A meter hooks over the top of a mounting rail, and this sliding latch holds the rail's lower lip. Heights count from the case's underside, depths from its rear face, in mm.
- Lip: 1 thick, front face at depth 5.4, lower edge at height 24.2. It arrives from the rear and must open the latch by itself, then be held without play.
- Channel: 22.4 wide, depths 1.9 to 4.4, up to height 26; above height 21 it deepens to 5.2.
- Rear opening of the channel: 11.4 wide, but 9 at heights 12.8 to 13.7. Above that, two flanks lean 30° from vertical, converge downwards, and stand 5.2 off centre at height 21.4.
- Stops: one on each channel wall, 1.6 proud, heights 6 to 8.
- Returns by itself; a screwdriver from below frees the lip at 30 N or less.
- -20 to 45 °C, 100,000 a year.

The latch has to return by itself, and the case offers two sloping flanks, so the spring can be part of the moulding. Acetal suits this: it flexes and slides well. Two legs, 4.2 mm thick and tapering from 2.5 to 1.4 mm, end in round knobs that the flanks squeeze together as the latch goes down. The taper spreads the bending along the leg.

Notches round the stops allow 2.2 mm of travel; the lip is free after 1.8. At the end each leg is bent 0.4 + 2.2 x tan 30° = 1.7 mm. With an estimated 7 N/mm and friction of 0.2, the pull is 2 x 7 x 1.7 x tan 41° = 21 N, still to be tested.

A 30° ramp lets the arriving lip push the latch down. Under the catch a 45° wedge meets the lip 0.4 mm before the latch is home, which removes the play. The tab below has a 10 x 1.8 mm slot for the screwdriver. A two-plate mould makes it all.

The part in CadQuery (millimetres):

```python
"""Rail latch."""

from math import radians, sqrt, tan
import cadquery as cq

HEIGHT = 83
WALL = 2
RIB_DRAFT = 0.5
PLAY, RUNNING = 0.1, 0.2
RAIL_H = 35.4
LATCH_W, LATCH_T, SPINE_W, SPINE_T = 22, 4.2, 11, 2.4
TAB_H, TAB_R, TAB_GAP = 3.8, 1.8, 0.3
PRY_W, PRY_H, PRY_AT = 10, 1.8, -1.4
CATCH, CATCH_BAR, CATCH_LAND, RAMP = 2.2, 2.6, 0.6, 30
CATCH_FLAT, WEDGE = 1.2, 0.7  # a wedge meets the lower lip 0.4 before the latch is home, so the legs clamp the rail
LATCH_TRAVEL, RUNNER = 2.2, 0.3
LATCH_TOP = (HEIGHT - RAIL_H) / 2 + CATCH
LEG_GAP, LEG_OUT, LEG_TIP, LEG_ROOT = 4, 4.5, 3.4, 4
KNOB_R, KNOB_X, KNOB_AT = 1, 4.4, 21.4
STOP_AT, STOP_H, STOP_W = 6, 2, 1.6

bar, spine, root, tip = LATCH_TOP - CATCH_BAR, SPINE_W / 2, LEG_ROOT - SPINE_T, KNOB_AT + KNOB_R
inside, toe = LATCH_W / 2 - STOP_W, LATCH_TOP - CATCH_FLAT


def drafted(half, end):
    """A symmetric profile, given by its right side, extruded from SPINE_T to a level; it narrows on the way."""
    corners = half + [(-x, y) for x, y in reversed(half)]
    return (
        cq.Workplane("XY", origin=(0, 0, SPINE_T))
        .polyline(corners).close()
        .extrude(end - SPINE_T, taper=RIB_DRAFT)
    )


def widening(end):
    """How much an opening grows on each side from SPINE_T to a level."""
    return abs(end - SPINE_T) * tan(radians(RIB_DRAFT))


def opening(x0, x1, y0, y1, end):
    """The cutter of a rectangular opening, sized at SPINE_T."""
    grow = 2 * widening(end)
    return (
        cq.Workplane("XY", origin=((x0 + x1) / 2, (y0 + y1) / 2, end))
        .rect(x1 - x0 + grow, y1 - y0 + grow)
        .extrude(SPINE_T - end, taper=RIB_DRAFT)
    )


def slot(length, width, y, angle, end):
    """The cutter of a slot, sized at SPINE_T."""
    grow = 2 * widening(end)
    return (
        cq.Workplane("XY", origin=(0, y, end))
        .slot2D(length + grow, width + grow, angle)
        .extrude(SPINE_T - end, taper=RIB_DRAFT)
    )


def plate(top, end):
    """The tab with its rounded corners, carried up to y = top."""
    x = LATCH_W / 2
    return (
        cq.Workplane("XY", origin=(0, 0, SPINE_T))
        .moveTo(TAB_R - x, -TAB_H)
        .lineTo(x - TAB_R, -TAB_H)
        .tangentArcPoint((x, TAB_R - TAB_H), relative=False)
        .lineTo(x, top)
        .lineTo(-x, top)
        .lineTo(-x, TAB_R - TAB_H)
        .tangentArcPoint((TAB_R - x, -TAB_H), relative=False)
        .close()
        .extrude(end - SPINE_T, taper=RIB_DRAFT)
    )


def past(a, b, part):
    """The point beyond b on the line from a, by a part of its length."""
    return (b[0] + part * (b[0] - a[0]), b[1] + part * (b[1] - a[1]))


def spring_legs(foot, end):
    """Two spring legs that end in knobs."""
    hip, bend = (spine, LEG_ROOT - 1), (LEG_OUT, LEG_ROOT + LEG_GAP)
    neck, knob = (LEG_TIP, KNOB_AT - 2 * KNOB_R), (KNOB_X, KNOB_AT - KNOB_R)
    # the sections overlap, so that their flanks meet in sharp inner corners
    legs = (
        drafted([(spine, foot), hip, past(hip, bend, 0.2)], end)
        .union(drafted([past(neck, bend, 0.1), past(bend, neck, 0.1)], end))
        .union(drafted([past(knob, neck, 0.5), past(neck, knob, 0.5), (KNOB_X - KNOB_R / 2, tip)], end))
    )
    diagonal = KNOB_R * sqrt(0.5)
    for side in (1, -1):
        legs = legs.union(
            cq.Workplane("XY", origin=(0, 0, SPINE_T))
            .moveTo(side * (KNOB_X - KNOB_R), tip)
            .lineTo(side * KNOB_X, tip)
            .threePointArc((side * (KNOB_X + KNOB_R), KNOB_AT),
                           (side * (KNOB_X - diagonal), KNOB_AT - diagonal))
            .close()
            .extrude(end - SPINE_T, taper=RIB_DRAFT)
        )
    return legs.cut(slot(2 * (tip - LEG_ROOT), LEG_GAP, tip, 90, end))


# the frame round the legs runs in the channel; the stops lie in its notches
stop_end = STOP_AT + STOP_H + LATCH_TRAVEL
frame = (
    plate(LATCH_TOP, LATCH_T)
    .cut(slot(PRY_W, PRY_H, PRY_AT, 0, LATCH_T))
    .cut(opening(-spine - 1, spine + 1, LEG_ROOT - 1, bar, LATCH_T))
    .cut(opening(WALL - spine, spine - WALL, 2 * TAB_GAP, root, LATCH_T))
    .cut(opening(inside, LATCH_W, STOP_AT, stop_end, LATCH_T))
    .cut(opening(-LATCH_W, -inside, STOP_AT, stop_end, LATCH_T))
    .union(spring_legs(LEG_ROOT - 2, LATCH_T))
)

# the tab, the spine and the legs below the frame
tab = (
    plate(-TAB_GAP, 0)
    .union(spring_legs(-TAB_H / 2, 0))
    .cut(slot(PRY_W, PRY_H, PRY_AT, 0, 0))
)

latch = frame.union(tab).union(drafted([(spine - 0.7, bar), (spine, LATCH_TOP)], 0))

# a runner along each edge, and between them the wedge under the catch
runner_x = (inside + LATCH_W / 2) / 2
for y0, y1 in ((-TAB_GAP - 1, STOP_AT), (stop_end, LATCH_TOP)):
    for x in (-runner_x, runner_x):
        latch = latch.union(
            cq.Workplane("XY", origin=(x, (y0 + y1) / 2, SPINE_T))
            .rect(STOP_W, y1 - y0)
            .extrude(-RUNNER, taper=RIB_DRAFT)
        )
wedge = (
    cq.Workplane("YZ")
    .polyline([(bar + PLAY, LATCH_T), (toe, LATCH_T),
               (toe - WEDGE, LATCH_T + WEDGE), (bar + RUNNING, LATCH_T + WEDGE)])
    .close()
    .extrude(inside, both=True)
)

# the lead-in on which the rail's lip pushes the latch down
run = LATCH_T - CATCH_LAND
ramp = (
    cq.Workplane("YZ")
    .polyline([(LATCH_TOP - run * tan(radians(RAMP)), 0), (LATCH_TOP + 1, 0), (LATCH_TOP, run)])
    .close()
    .extrude(LATCH_W, both=True)
)

result = latch.union(wedge).cut(ramp)
```
